We need 3,000 a year of the front plate that joins a slide's push rod, its moving table and the customer's tool. Measure from the rod's axis.

Tools bolt to the front on M5 at (±20, ±12.5) and (±12.5, 20), each with a 7 mm centring sleeve 1.6 deep. Two more sleeves sit at (0, ±12.5).

Behind, the table's end face is 59.4 wide, from height 31 to 54, with M4 threads at (±20, 48.2) and 3 mm dowels at (±23, 40). The 25 mm rod end has an M6 thread and two upright flats 19 apart. It must not turn under 0.8 N m, yet must be free to centre itself before it is tightened. A grease nipple at height 27.5 has to be reached from the front. The machine's base lies 30 below the axis.

Loads: 375 N along the rod, up to 1.4 kN when the slide hits an end stop, and 98 N hanging 50 mm ahead of the front.

The plate is flat with holes from two sides, so I mill it from 6061-T6 bar and anodise it. It shares the table's width and top, and ends at -29, 1 mm clear of the base.

Thickness is 12 mm. The M6 head sinks 6.5 from the front and the rod's pocket takes 1.5 from the back, which leaves 4 mm under the head. At 1.4 kN the shear round the 10 mm head is 1,400 / (π x 10 x 4) = 11 MPa.

The pocket is 19.6 x 26. It stops the flats from turning and leaves the rod 0.3 mm on each side to find its centre.

The hanging load tips the plate about the table's lower edge: 98 N x 62 mm / 17.2 mm = 353 N, or 177 N for each M4. The dowels carry the weight. Tool threads run right through, and a 6 mm hole lets a grease gun reach the nipple.

CAD program (FreeCAD, mm):

```python
"""Yoke plate."""

import math
import FreeCAD as App
import Part
from FreeCAD import Vector

PITCH = {2.5: 0.45, 3: 0.5, 4: 0.7, 5: 0.8, 6: 1}  # ISO 261 coarse
TAP_DRILL = {2.5: 2.05, 3: 2.5, 4: 3.3, 5: 4.2, 6: 5}
DRILL_POINT = 140


class Bore:
    def __init__(self, kind, d, depth, seat=None, lead=0, through=False):
        self.kind, self.d, self.depth = kind, d, depth
        self.seat, self.lead, self.through = seat, lead, through


def four(y, v):
    return [(a * y, b * v) for a, b in ((1, 1), (-1, 1), (-1, -1), (1, -1))]


YOKE_T, YOKE_W, YOKE_BOTTOM = 12, 59.4, -29
TOP, FLANK_FROM, FLANK_IN = 54, 45, 2  # yoke and table share the top face and the curved flanks
SLEEVE_D, SLEEVE_DEEP = 7, 1.6  # H7 seats for 7 mm centring sleeves
MOUNT_ACROSS, MOUNT_ALONG = 40, 25
YOKE_THREADS = four(MOUNT_ACROSS / 2, MOUNT_ALONG / 2) + [(s * MOUNT_ALONG / 2, MOUNT_ACROSS / 2) for s in (1, -1)]
YOKE_SEATS = [(0, s * MOUNT_ALONG / 2) for s in (1, -1)]
YOKE_SCREWS = [(s * 20, 48.2) for s in (1, -1)]
DOWELS = [(s * 23, 40) for s in (1, -1)]
GREASE_V = 27.5
SLEEVE_SEAT = Bore("flat", SLEEVE_D, SLEEVE_DEEP, lead=0.2)
YOKE_THREAD = Bore("tap", 5, YOKE_T, (SLEEVE_D, SLEEVE_DEEP), SLEEVE_SEAT.lead, True)
YOKE_SCREW_HOLE = Bore("drill", 4.5, YOKE_T, (8, 4.5), through=True)
ROD_SCREW_HOLE = Bore("drill", 6.6, YOKE_T, (11, 6.5), through=True)
GREASE_HOLE = Bore("drill", 6, YOKE_T, through=True)
YOKE_DOWEL_HOLE = Bore("ream", 3.03, 5.5, lead=0.3)
KEY_POCKET, KEY_POCKET_DEEP = (19.6, 26, 3.5), 1.5  # width, height, corner: holds the rod by its flats, and lets it centre itself


def half_section(points):
    """Half the section of a round piece: (radius, z)."""
    corners = [Vector(r, 0, z) for r, z in points]
    return Part.Face(Part.makePolygon(corners + corners[:1]))


def drilled_depth(hole):
    """How far the drill's full diameter goes: past a blind thread by two pitches, past a reamer by 1."""
    return hole.depth + (0 if hole.through else {"tap": 2 * PITCH.get(hole.d, 0), "ream": 1}.get(hole.kind, 0))


def drill_size(hole):
    return {"tap": TAP_DRILL.get(hole.d), "ream": round(hole.d - 0.2, 1)}.get(hole.kind, hole.d)


def point_length(d):
    return d / 2 / math.tan(math.radians(DRILL_POINT / 2))


def cut_holes(part, hole, places, outward):
    """Sinks the hole into the part at each place; outward is the normal of the face that it enters."""
    mouth, core, end = (hole.seat or (hole.d,))[0] / 2, drill_size(hole), drilled_depth(hole)
    wall = [(0, 0), (mouth + hole.lead, 0)] + [(mouth, -hole.lead)] * bool(hole.lead)
    if hole.seat:
        wall += [(mouth, -hole.seat[1]), (hole.d / 2, -hole.seat[1])]
    wall += [(hole.d / 2, -hole.depth)]
    if end > hole.depth:
        wall += [(core / 2, -hole.depth), (core / 2, -end)]
    wall += [(0, -end - (0 if hole.through or hole.kind == "flat" else point_length(core)))]
    cutter = half_section(wall).revolve(Vector(0, 0, 0), Vector(0, 0, 1), 360)
    turn = App.Rotation(Vector(0, 0, 1), Vector(*outward))
    for at in places:
        part = part.cut(cutter.transformed(App.Placement(Vector(*at), turn).toMatrix()))
    return part


def on_end(x, spots):
    return [(x, y, v) for y, v in spots]


def flanked_section(bottom):
    """The outline that yoke and table share."""
    side, rise = YOKE_W / 2, TOP - FLANK_FROM
    # the flank arcs start tangent to the straight sides
    radius = (FLANK_IN**2 + rise**2) / (2 * FLANK_IN)
    half_angle = math.asin(rise / radius) / 2
    mid_y = side - radius * (1 - math.cos(half_angle))
    mid_z = FLANK_FROM + radius * math.sin(half_angle)

    left, right = Vector(0, -side, FLANK_FROM), Vector(0, side, FLANK_FROM)
    top_left, top_right = Vector(0, FLANK_IN - side, TOP), Vector(0, side - FLANK_IN, TOP)
    lower = Part.makePolygon([left, Vector(0, -side, bottom), Vector(0, side, bottom), right])
    upper = [
        Part.Arc(right, Vector(0, mid_y, mid_z), top_right).toShape(),
        Part.LineSegment(top_right, top_left).toShape(),
        Part.Arc(top_left, Vector(0, -mid_y, mid_z), left).toShape(),
    ]
    return Part.Face(Part.Wire(lower.Edges + upper))


yoke = flanked_section(YOKE_BOTTOM).extrude(Vector(YOKE_T, 0, 0))
yoke = cut_holes(yoke, YOKE_THREAD, on_end(0, YOKE_THREADS), (-1, 0, 0))
yoke = cut_holes(yoke, SLEEVE_SEAT, on_end(0, YOKE_SEATS), (-1, 0, 0))
yoke = cut_holes(yoke, YOKE_SCREW_HOLE, on_end(0, YOKE_SCREWS), (-1, 0, 0))
yoke = cut_holes(yoke, ROD_SCREW_HOLE, [(0, 0, 0)], (-1, 0, 0))
yoke = cut_holes(yoke, GREASE_HOLE, [(0, 0, GREASE_V)], (-1, 0, 0))
yoke = cut_holes(yoke, YOKE_DOWEL_HOLE, on_end(YOKE_T, DOWELS), (1, 0, 0))

width, height, corner = KEY_POCKET
pocket = Part.makeBox(KEY_POCKET_DEEP, width, height, Vector(YOKE_T - KEY_POCKET_DEEP, -width / 2, -height / 2))
pocket = pocket.makeFillet(corner, [e for e in pocket.Edges if abs(e.Length - KEY_POCKET_DEEP) < 1e-6])
yoke = yoke.cut(pocket)

result = yoke
Part.show(result)
```
